A robot's battery is changed from the front between halves, without tools, and this door closes its bay. In a fall the pack pushes on the door with 77 N, through a foam pad 96 mm long and 34 mm high, glued to the inside with its middle 23 mm up and 13.5 mm toward the robot's left. Heights run up the door's plane from the middle of the sill at its foot. Behind the sill are two pockets, centred 30 mm either side of the middle, each 20 mm wide, 3.1 mm from front to back and 5 mm deep. Two bars at the sides have M3 threads 60 mm up and 71.8 mm from the middle. Another panel begins 66 mm up, and the walls are 150 mm apart. The door leans 4°. Make four a year.

The pockets suggest a door that is stood in and swung shut, with no hinge. Two tabs, 16 mm wide and 4 mm long, drop behind the sill. At 2 mm thick they have about 1 mm of the pocket left to tilt in. Two knurled M3 thumb screws then hold the top.

The door is milled from 2 mm 7075-T6 plate, 149.6 x 65 mm without the tabs, so 1 mm stays free below the next panel. Two rows of hexagons with 2 mm webs lighten it, and the webs carry the pad.

Suppose the two screws took the whole 77 N. Over their 144 mm span, with the load spread along 96 mm in the middle, the moment is 38.5 x (72 - 24) = 1,850 N mm. The pad sits 13.5 mm aside, which makes it 4% less. The centre line has 20.5 mm of plate left between the windows, which gives about 135 MPa, well within the alloy.

The part in FreeCAD (millimetres):

```python
"""Battery door. Stands with two tabs behind the sill, and two thumb screws hold its top.

y runs up the door, whose foot is at y = -178; z = 0 is the inner face.
"""

import math
import FreeCAD as App
import Part
from FreeCAD import Vector

PANEL = 2
BAR = 6.35
CLEAR = {2: 2.2, 2.5: 2.7, 3: 3.4}
FINE_R = 1.3
WEB = 2
NOOK_R = 1.7
TORSO_HALF = 75
CHEST_H, DOOR_H, SEAM = 112, 65, 1
POST_X = TORSO_HALF - BAR / 2
DOOR_SCREW = 118
LATTICE_HALF = 68
DOOR_FOOT = CHEST_H + SEAM + DOOR_H
DOOR_TAB_X = 30
DOOR_TAB_W = 16
DOOR_TAB_L = 4


def polar(r, angle, centre=(0, 0)):
    return centre[0] + r * math.cos(math.radians(angle)), centre[1] + r * math.sin(math.radians(angle))


def sides(points):
    return list(zip(points, points[1:] + points[:1]))


def heading(a, b):
    return math.degrees(math.atan2(b[1] - a[1], b[0] - a[0]))


def area(points):
    return sum(a[0] * b[1] - b[0] * a[1] for a, b in sides(points)) / 2


def belt(*circles):
    """The face inside a belt that runs anticlockwise round circles (x, y, r); a negative r is a hollow corner."""
    runs = sides(list(circles))
    normals = [heading(a, b) - math.degrees(math.acos((a[2] - b[2]) / math.dist(a[:2], b[:2]))) for a, b in runs]
    edges = []
    for (a, b), before, after in zip(runs, normals[-1:] + normals, normals):
        turn = (after - before) % 360 if a[2] > 0 else -((before - after) % 360)
        if a[2]:
            edges.append(Part.Arc(*(Vector(*polar(a[2], before + turn * k / 2, a), 0) for k in range(3))).toShape())
        edges.append(Part.LineSegment(Vector(*polar(a[2], after, a), 0), Vector(*polar(b[2], after, b), 0)).toShape())
    return Part.Face(Part.Wire(edges))


def profile(corners, r=0):
    """A polygon with rounded corners: (x, y) takes the radius r, (x, y, radius) its own."""
    corners = list(corners) if area(list(corners)) > 0 else list(corners)[::-1]
    circles = []
    for a, b, c in zip(corners[-1:] + corners, corners, corners[1:] + corners[:1]):
        turn = (heading(b, c) - heading(a, b) + 180) % 360 - 180
        radius = math.copysign(b[2] if len(b) > 2 else r, turn)
        circles.append((*polar(radius / math.cos(math.radians(turn / 2)), heading(a, b) + turn / 2 + 90, b), radius))
    return belt(*circles)


def flipped(corners, about=0):
    return [(2 * about - c[0], *c[1:]) for c in corners]


def symmetric(corners):
    return corners + flipped(corners)[::-1]


def hexagon(x, y, flats, upright=True):
    return [polar(flats / math.sqrt(3), 60 * k + 30 * upright, (x, y)) for k in range(6)]


def trimmed(points, border, margin):
    """What is left of a convex polygon inside a convex anticlockwise border, less a margin."""
    for a, b in sides(border):
        inside = lambda p: ((b[0] - a[0]) * (p[1] - a[1]) - (b[1] - a[1]) * (p[0] - a[0])) / math.dist(a, b) - margin
        kept = []
        for p, q in sides(points):
            if inside(p) >= 0:
                kept.append(p)
            if inside(p) * inside(q) < 0:
                share = inside(p) / (inside(p) - inside(q))
                kept.append((p[0] + share * (q[0] - p[0]), p[1] + share * (q[1] - p[1])))
        points = kept
    return [p for p, q in sides(points) if math.dist(p, q) > 0.3]


def lattice(cells, field, web, least=5):
    """The windows of a lattice of convex cells, cut off at the field's border."""
    cores = [trimmed(trimmed(cell, cell, web / 2 + FINE_R), field, FINE_R) for cell in cells]
    cores = [core for core in cores if len(core) > 2 and area(core) > least]
    return [belt(*[(*p, FINE_R) for p in core]) for core in cores]


def chest_band(top, pitch):
    """Two rows of hexagons that touch at their corners, with diamonds between them."""
    rise, cells = pitch * math.sqrt(3) / 2, []
    middle = top - rise
    for column in range(-3, 4):
        x, gap = column * pitch, (column + 0.5) * pitch
        cells += [hexagon(x, middle + side * rise / 2, rise, upright=False) for side in (-1, 1)]
        left, right, up, down = (gap - pitch / 4, middle), (gap + pitch / 4, middle), (gap, middle + rise / 2), (gap, middle - rise / 2)
        cells.append([left, down, right, up])
        for side in (-1, 1):
            edge = [(gap - side * pitch / 4, middle - side * rise), (gap + side * pitch / 4, middle - side * rise), (gap, middle - side * rise / 2)]
            cells.append(edge)
    field = [(-LATTICE_HALF, top - 2 * rise), (LATTICE_HALF, top - 2 * rise), (LATTICE_HALF, top), (-LATTICE_HALF, top)]
    return lattice(cells, field, WEB, least=3)


def drill(shape, spots, d):
    return shape.cut([Part.makeCylinder(d / 2, PANEL + 2, Vector(x, y, -1)) for x, y in spots])


def screw_holes(shape, spots, screw):
    return drill(shape, spots, CLEAR[screw])


def cut_out(shape, faces, thickness):
    return shape.cut([face.extrude(Vector(0, 0, thickness)) for face in faces])


def panel_spots(drops):
    return [(side * POST_X, -drop) for drop in drops for side in (-1, 1)]


def torso_panel(top, bottom, upper=(), lower=()):
    """upper and lower are further corners in the right half of those edges."""
    return profile(symmetric([*lower, (TORSO_HALF - 0.2, -bottom), (TORSO_HALF - 0.2, -top), *upper]), 1)


near, far, tip = DOOR_TAB_X - DOOR_TAB_W / 2, DOOR_TAB_X + DOOR_TAB_W / 2, -DOOR_FOOT - DOOR_TAB_L
part = torso_panel(CHEST_H + SEAM, DOOR_FOOT, lower=[(near, -DOOR_FOOT, NOOK_R), (near, tip, 2), (far, tip, 2), (far, -DOOR_FOOT, NOOK_R)]).extrude(Vector(0, 0, PANEL))
part = cut_out(part, chest_band(-DOOR_SCREW, 28), PANEL)
part = screw_holes(part, panel_spots([DOOR_SCREW]), 3)

result = part
Part.show(result)
```
